A toy robot rolls on wheels half hidden in its shoes, and this is the inner half of the left shoe, parted from the outer half on x = 17.5 (x out from the robot's middle, y back, z up from the floor). Centred on that plane are a driven wheel, 18.4 mm across and 2.6 wide, at y -8.5, z 9, and an idler, 8 across and 3 wide, at y 19, z 4, on a loose 2 mm pin 24 long; two 2 mm screws enter from this side at y -27.3 and 27, z 7.5, through leg lugs that fill x 16.2 to 17.5, and the leg's edge lies at z 13.4 at toe and heel and 4.9 along the side. A hard stop tips the 240 g robot forward over the driven wheel, which the toe must catch within 5 degrees; drops are from 850 mm, and 100,000 are needed yearly.

Both wheels sit on the parting plane, so for them each half needs only open slots and a blind hole, and the tool draws along x. It is an ABS moulding with a 1.4 mm wall and its sole 1.3 mm above the floor.

The slots leave 0.6 mm beside the tyre and 0.25 mm beside the idler. The idler's pin lies in a blind hole that ends 12.2 mm from the parting plane and is 10.45 mm deep in its boss. With the same hole opposite, it is captive once the shoe is closed.

The screw heads sit in 4.3 mm wells on a floor 1.4 mm thick, which presses on the leg's lugs, so the same two screws hold shoe and leg. Between the front well and the toe, solid plastic would be about 3.8 mm thick, and the toe's face would sink there. So a pocket from the parting side, about 1.3 mm wide, cores it out and leaves 1.4 mm of skin and 1.1 mm round the well. Between the rear well and the heel it would be about 2.7 mm thick and sink too; the pocket there can be only 0.7 mm wide, between 1.4 mm of skin and 0.6 mm round the well, so its thin steel is an insert that can be changed. The pockets run out some 7 and 6 mm down, where the skin curves in to the bosses. Under the toe, at y -25, a rounded skid comes down to 0.6 mm above the floor. It is 16.5 mm ahead of the driven axle, so it touches after atan(0.6/16.5) = 2 degrees, or about 3, since the wheel reaches 0.2 mm below z 0. Tongues 0.7 mm high at toe and heel line the halves up.

The part in FreeCAD (millimetres):

```python
"""Shoe inner left."""

import math
import FreeCAD as App
import Part
from FreeCAD import Vector

DRAFT, BORE_DRAFT = 0.75, 0.55
SKIN_DRAFT = math.tan(math.radians(0.9))
LEG_WALL = 1.4
FIT = 0.1  # play between parts that fit together
CLEAR_D = 2.3
WELL_D, WELL_WALL, WELL_FLOOR = 4.3, 1.1, 1.4
TUBE_D = WELL_D + 2 * WELL_WALL
LAP_H, LAP_LIP, LAP_PLAY = 0.7, 0.8, 0.06  # at a seam, the inner part of one wall laps behind the lip of the other
FAR = 90  # beyond every shell

FOOT_X = 17.5  # seam of leg and shoe, and the track of the wheels
# z, inner side x, y from, y to, exponent of the section's curve
LEG = (
    (1.3, 14.5, -6, 6, 3), (1.3, 8, -24, 24, 4), (1.3, 4, -32.5, 30, 4), (4, 2.5, -33.8, 32, 4), (10, 2.7, -33.3, 32, 4),
    (13, 3, -31, 30.5, 4), (13.3, 3.3, -25.5, 27.5, 4), (17, 3.5, -28.6, 27, 4), (22, 4, -25.5, 26, 4),
    (28, 4.5, -22.5, 23, 4), (33, 5, -19.5, 20, 4), (38, 5, -16, 16, 4))
SHOE_TOP, SHOE_SIDE_INNER, SHOE_DIP, SHOE_RISE = 13.4, 4.9, 17, 23.5
SHOE_SCREWS = [(-27.3, 7.5), (27, 7.5)]
WELL_RINGS = WELL_WALL, 0.6  # the wells' walls toward toe and heel; the heel has no room for more
LUG_T = 1.3
SKID, SKID_GAP = -25, 0.6  # a hard stop rocks the robot onto a skid under each toe, and that unloads the tyres
PIN_D = 2
PIN_L = 24
RUN = 0.2
WHEEL_D = 18
TYRE_W = 2.6
IDLER_D = 8
IDLER_W = 3
AXLE = (-8.5, WHEEL_D / 2)
IDLER = (19, IDLER_D / 2)


def span(u0, u1, v0, v1, r=0):
    (u0, u1), (v0, v1) = sorted((u0, u1)), sorted((v0, v1))
    return [(u0, v0, r), (u1, v0, r), (u1, v1, r), (u0, v1, r)]


def flipped(corners):
    return [(-u, v, r) for u, v, r in corners][::-1]


def outline(h, corners, grow=0):
    """A closed wire at x = h through corners (y, z, radius), which run anticlockwise, grown all round."""
    runs = []
    for k, (u, v, r) in enumerate(corners):
        p = Vector(u, v, 0)
        before, after = corners[k - 1], corners[(k + 1) % len(corners)]
        a = (p - Vector(before[0], before[1], 0)).normalize()
        b = (Vector(after[0], after[1], 0) - p).normalize()
        turn = math.atan2(a.cross(b).z, a.dot(b))
        out = Vector(a.y + b.y, -a.x - b.x, 0).normalize()
        p = p + out * (grow / math.cos(turn / 2))
        r = max(r + math.copysign(1, turn) * grow, 0.2) if r else 0
        leg, bulge = r * abs(math.tan(turn / 2)), math.copysign(r / math.cos(turn / 2) - r, turn)
        runs.append([Vector(h, q.x, q.y) for q in (p - a * leg, p - out * bulge, p + b * leg)])
    edges = []
    for run, after in zip(runs, runs[1:] + runs[:1]):
        if (run[0] - run[2]).Length > 1e-6:
            edges.append(Part.Arc(*run).toShape())
        edges.append(Part.LineSegment(run[2], after[0]).toShape())
    return Part.Wire(edges)


def pad(corners, root, tip, grow=0):
    """A drafted extrusion along x that has the sketch's size at its tip, and widens toward its root."""
    wider = abs(root - tip) * math.tan(math.radians(DRAFT))
    return Part.makeLoft([outline(root, corners, grow + wider), outline(tip, corners, grow)], True, True)


def narrowing(corners, root, tip, grow=0):
    """A drafted extrusion that has the sketch's size at its root."""
    return pad(corners, root, tip, grow - abs(root - tip) * math.tan(math.radians(DRAFT)))


def post(at, d, root, tip, draft=DRAFT):
    """A round boss or core pin along x, d across at its tip."""
    high = abs(tip - root)
    return Part.makeCone(d / 2 + high * math.tan(math.radians(draft)), d / 2, high,
                         Vector(root, *at), Vector(tip - root, 0, 0))


def hole(at, d, start, end):
    return Part.makeCylinder(d / 2, abs(end - start), Vector(start, *at), Vector(end - start, 0, 0))


def blend(rows, t):
    """The row at t, 0 to 1, on the cubic B-spline that the rows steer."""
    spans = len(rows) - 3
    knots, k = [0] * 3 + list(range(spans + 1)) + [spans] * 3, min(int(t * spans), spans - 1)
    row = list(rows[k:k + 4])
    for level in (1, 2, 3):
        for j in range(3, level - 1, -1):
            f = (t * spans - knots[j + k]) / (knots[j + k + 4 - level] - knots[j + k])
            row[j] = [(1 - f) * p + f * q for p, q in zip(row[j - 1], row[j])]
    return row[3]


def on_skin(t, angle):
    """A point of the inner half; the skin leans in from the seam all round, for draft."""
    z, x0, y0, y1, n = blend(LEG, t)
    c, s = math.cos(angle), math.sin(angle)
    reach = (abs(c) ** n + max(s, 0) ** n) ** (-1 / n)
    depth = (FOOT_X - x0) * reach * s
    widest, middle = max(r[3] - r[2] for r in LEG) / 2, (LEG[0][0] + LEG[-1][0]) / 2
    across = (y0 + y1) / 2 + (y1 - y0) / 2 * reach * c * (1 - SKIN_DRAFT * depth / widest)
    return Vector(FOOT_X - depth, across, z - SKIN_DRAFT * depth * (z - middle) / (LEG[-1][0] - middle))


def stations(fine=300):
    """Where the sections lie: at even steps along the skin, since a loft through uneven ones bulges."""
    rings = [[on_skin(i / fine, math.pi * k / 4) for k in range(5)] for i in range(fine + 1)]
    run = [0]
    for a, b in zip(rings, rings[1:]):
        run.append(run[-1] + sum((q - p).Length for p, q in zip(a, b)))
    steps = 4 * (len(LEG) - 2)
    marks = [0]
    for k in range(1, steps):
        s = run[-1] * k / steps
        i = max(j for j, length in enumerate(run) if length <= s)
        marks.append((i + (s - run[i]) / (run[i + 1] - run[i])) / fine)
    return marks + [1]


def skin(inset=0):
    """The inner half of the outer body, or of the body that lies inset under it, lofted up z. It runs a little past the seam."""
    past, small, sections = 0.18, 1e-4, []
    angles = [-past, *(math.pi * k / 20 for k in range(21)), math.pi + past]
    for t in stations():
        points = []
        for a in angles:
            up = on_skin(min(t + small, 1), a) - on_skin(max(t - small, 0), a)
            along = on_skin(t, a + small) - on_skin(t, a - small)
            points.append(on_skin(t, a) - along.cross(up).normalize() * inset)
        if t in (0, 1):
            points = [Vector(p.x, p.y, points[1].z) for p in points]
        curve = Part.BSplineCurve()
        curve.interpolate(Points=points, Parameters=angles)
        sections.append(Part.Wire([curve.toShape(), Part.LineSegment(points[-1], points[0]).toShape()]))
    return Part.makeLoft(sections, True, False, False, 8)


def seam_face(inset):
    """The section at the seam of the body that lies inset under the skin."""
    plane = Part.Face(outline(FOOT_X, span(-FAR, FAR, -FAR, 2 * FAR)))
    return skin(inset).common(plane).Faces[0]


def lap():
    """The tongues at toe and heel, which enter the rebates of the other half."""
    ring = seam_face(LAP_LIP + LAP_PLAY).cut(seam_face(LEG_WALL - 0.04)).Faces[0]
    strip = ring.translated(Vector(-0.2, 0, 0)).extrude(Vector(LAP_H + 0.2, 0, 0))
    return [strip.common(Part.makeBox(4, y1 - y0, SHOE_TOP - 0.9, Vector(FOOT_X - 2, y0, 0)))
            for y0, y1 in ((-40, -17.5), (24.5, 40))]


def above_shoe(grow=0):
    """The leg's share of the skin: it dips into the shoe at the sides."""
    edge = [(SHOE_DIP, SHOE_SIDE_INNER, 3), (SHOE_RISE, SHOE_TOP, 2), (45, SHOE_TOP, 0), (45, 50, 0)]
    return narrowing(edge + flipped(edge), FOOT_X + 1, FOOT_X - 22, grow)


def wheel_slots():
    return [Part.makeBox(w + 1.2, length, 3.6, Vector(FOOT_X - (w + 1.2) / 2, y - length / 2, 0))
            for y, w, length in ((AXLE[0], TYRE_W, 15.2), (IDLER[0], IDLER_W - 0.7, IDLER_D + 1))]


def shoe_left():
    """Toe, sole and heel. The screws go in from the inner side."""
    wall, face = FOOT_X - 20, FOOT_X - LUG_T

    room = skin(LEG_WALL)
    room = room.cut(pad(span(IDLER[0] - 2.1, IDLER[0] + 2.1, -3, IDLER[1] + 2.1, 2), wall, FOOT_X - (IDLER_W / 2 + 0.25)))
    for (y, z), ring in zip(SHOE_SCREWS, WELL_RINGS):
        r, out = TUBE_D / 2, WELL_D / 2 + ring
        room = room.cut(pad(span(y - math.copysign(r, y), y + math.copysign(out, y), z - r, z + r, min(r, (r + out) / 2) - 0.1), wall, face))

    p = skin()
    p = p.cut(above_shoe(FIT / 2))
    p = p.cut(Part.makeBox(FAR, 2 * FAR, 3 * FAR, Vector(FOOT_X, -FAR, -FAR)))
    p = p.fuse(hole((SKID, SKID_GAP + IDLER_D / 2), IDLER_D, FOOT_X, FOOT_X - TYRE_W / 2)).removeSplitter()
    p = p.cut(room)
    p = p.fuse(lap()).removeSplitter()
    tools = wheel_slots()
    tools.append(post(IDLER, PIN_D + FIT, FOOT_X, FOOT_X - (PIN_L / 2 + RUN), BORE_DRAFT))
    tools += [post(at, WELL_D, wall, face - WELL_FLOOR) for at in SHOE_SCREWS]
    tools += [hole(at, CLEAR_D, face - 2, FOOT_X) for at in SHOE_SCREWS]
    for tool in tools:
        p = p.cut(tool)
    return p.removeSplitter()


result = shoe_left()
Part.show(result)
```
